The swinging legs of a folding hand truck hang on studs that stick out sideways from its frame. This plate is the outermost bearing of a stud, held off the rail by spacers. Positions are from the stud's axis, with the frame upright.

- The stud's journal is 14 mm and turns through about 90°.
- Two M6 bolts, 32 mm below and 33 mm above, hold the plate against 12 mm round spacers.
- The swinging sleeve passes 8 mm outboard of the spacers' ends.
- A 12 mm cross rod comes to rest 75 mm behind and 36 mm above, and must not touch the plate.
- The journal presses with up to 1,800 N, in any direction across its axis.
- It is used in the rain and gets no grease.
- Number needed: 40,000 a year.

This bearing turns slowly and seldom, so a plain hole in steel is enough. On 3 mm of S235 the pressure is 1,800 / (14 × 3) = 43 MPa, and the plate still leaves 5 mm to the sleeve. The bolts' heads take 4 mm of that, so the sleeve passes them with 1 mm to spare, and the plate can't be thicker. A compound die pierces the three holes and blanks the outline in one stroke, which keeps the journal hole true to the bolt holes. Zinc plating follows.

The journal hole is 14.3 mm, so the stud turns freely after plating. The bolt holes are 6.6 mm.

The outline leaves at least 8 mm of metal round every hole. It reaches about 20 mm behind the stud, far short of the cross rod, and tapers to a tail 75 mm below. All corners are rounded, since this is the outer plate and hands pass it.

CAD program (FreeCAD, mm):

```python
"""Pivot plate. The outboard bearing of the pivot stud.

Drawn with the frame upright: y runs back from the rail's front and z up from the underside of the truck's nose plate, so the stud's axis lies at PIVOT.
"""

import FreeCAD as App
import Part
from FreeCAD import Vector

PLATE = 3
M6_HOLE = 6.6
RAIL_DEEP = 36
RAIL_MID = RAIL_DEEP / 2
PIVOT = (RAIL_MID, 942)
PIVOT_D = 14
HEAD_BOLT_Z = (910, 975)

# corners (u, v, radius)
corners = [(-4, 862, 5), (24, 884, 40), (38, 925, 50), (32, 987, 12), (-4, 987, 8)]

points = [Vector(-PLATE / 2, u, v) for u, v, radius in corners]
outline = Part.makePolygon(points + points[:1])
part = Part.Face(outline).extrude(Vector(PLATE, 0, 0))

for u, v, radius in corners:
    corner = Vector(0, u, v)
    edge = min(part.Edges, key=lambda e: e.CenterOfMass.distanceToPoint(corner))
    part = part.makeFillet(radius, [edge])

holes = [(RAIL_MID, z, M6_HOLE) for z in HEAD_BOLT_Z]
holes.append((*PIVOT, PIVOT_D + 0.3))
for y, z, diameter in holes:
    part = part.cut(Part.makeCylinder(diameter / 2, PLATE, Vector(-PLATE / 2, y, z), Vector(1, 0, 0)))

result = part
Part.show(result)
```
